In a model car's gearbox, a 20-tooth shaft drives a 52-tooth gear through one gear between them, which is yours. Only one is needed.

The two outer axes are fixed, 32.6 mm apart. Yours may lie to one side of the line between them; the case will follow. All teeth are module 0.5, 20° pressure angle, 10 mm wide, and the shop has that hob.

Datum is the middle of the teeth. Two ball bearings of 5 x 11 x 5 mm carry the piece, with their outer faces 11 mm to each side. Their inner rings are 6.9 mm across at the shoulder, and each is rated at 280 N static.

With the motor stalled, the 20-tooth shaft puts 0.52 N m into the mesh. The drive reverses often. The case is greased and closed, but not sealed.

The gear has to bridge 32.6 mm. With 29 teeth the two centre distances add up to 32.5 mm, which doesn't reach; 30 would, but it shares factors with both neighbours, so the same teeth would keep meeting. I take 31, which shares none. The distances are then 12.75 and 20.75 mm.

The stalled shaft pushes with 0.52/0.005 = 104 N. That bends a tooth with 104/(10 x 0.5 x 0.36) = 58 MPa, so wear matters more than strength. I make gear and shaft in one piece from 42CrMo4 bar, bought hardened and tempered: turned from each end, hobbed, and ground.

The teeth are 16.5 mm across the tips. Beside them, 6.8 mm shoulders stand 1 mm proud and touch only the bearings' inner rings. The 5.005 mm journals end flush with the bearings, 22 mm over all. Even if both meshes pushed the same way, each bearing would see about 110 N.

The part in FreeCAD (millimetres):

```python
"""Idler."""

from math import acos, cos, degrees, pi, radians, sin, tan

import FreeCAD as App
import Part
from FreeCAD import Vector

EDGE = 0.2  # this piece's edges are broken by 0.2
SHOULDER_D = 6.8
BEARING_W = 5
SEAT_D = 5.005
MODULE = 0.5  # the nearest hob to the 48 pitch of model cars
IDLER_TEETH = 31
BACKLASH = 0.05
GEAR_W = 10
GEAR_GAP = 1
CASE_HALF = GEAR_W / 2 + GEAR_GAP + BEARING_W  # to the bearings' outer faces


def polar(radius, angle):
    return Vector(radius * cos(radians(angle)), radius * sin(radians(angle)), 0)


def turned(outside):
    """A solid of revolution about z from a (radius, z) list that runs upward."""
    points = [(0, outside[0][1]), *outside, (0, outside[-1][1])]
    # drawn on the -x side, where the seam falls in a gap between teeth
    profile = [Vector(-r, 0, z) for r, z in points]
    face = Part.Face(Part.makePolygon([*profile, profile[0]]))
    return face.revolve(Vector(0, 0, 0), Vector(0, 0, 1), 360)


def flank(teeth, module):
    """(radius, half angle in degrees) along a 20 degree involute tooth, from root to tip."""
    pitch, involute = module * teeth / 2, lambda a: tan(a) - a
    base, root, tip = pitch * cos(radians(20)), pitch - 1.25 * module, pitch + module
    half = (module * pi / 2 - BACKLASH) / (2 * pitch) + involute(radians(20))
    return [(r, degrees(half - involute(acos(min(base / r, 1))))) for r in (root, (max(base, root) + tip) / 2 - 0.1 * module, tip)]


def gear_outline(teeth):
    """A spur gear's face; its first tooth points along x."""
    ((root, half), *upper), step = flank(teeth, MODULE), 360 / teeth
    side = [(root + 0.2 * MODULE, half), *upper]
    edges = []
    for turn in (k * step for k in range(teeth)):
        up, down = [polar(r, turn - a) for r, a in side], [polar(r, turn + a) for r, a in side[::-1]]
        edges += [
            Part.Arc(*up).toShape(),
            Part.LineSegment(up[-1], down[0]).toShape(),
            Part.Arc(*down).toShape(),
            Part.Arc(down[-1], polar(root, turn + step / 2), polar(side[0][0], turn + step - half)).toShape(),
        ]
    return Part.Face(Part.Wire(edges))


def tip_d(teeth):
    return MODULE * (teeth + 2)


def gear_blank(teeth):
    """(radius, z) along a gear's blank between two journals."""
    shoulder = GEAR_W / 2 + GEAR_GAP
    seat_r, shoulder_r, tip_r = SEAT_D / 2, SHOULDER_D / 2, tip_d(teeth) / 2
    over = 1  # the gear's chamfers run on past the tips of the teeth
    upper = [
        (tip_r + over, GEAR_W / 2 - EDGE - over),
        (tip_r - EDGE, GEAR_W / 2),
        (shoulder_r, GEAR_W / 2),
        (shoulder_r, shoulder - EDGE),
        (shoulder_r - EDGE, shoulder),
        (seat_r, shoulder),
        (seat_r, CASE_HALF - EDGE),
        (seat_r - EDGE, CASE_HALF),
    ]
    return [(r, -z) for r, z in upper[::-1]] + upper


IDLER_OUTSIDE = gear_blank(IDLER_TEETH)


def geared(blank, teeth):
    teeth_prism = gear_outline(teeth).translated(Vector(0, 0, -100)).extrude(Vector(0, 0, 200))
    return turned(blank).common(teeth_prism)


result = geared(IDLER_OUTSIDE, IDLER_TEETH)
Part.show(result)
```
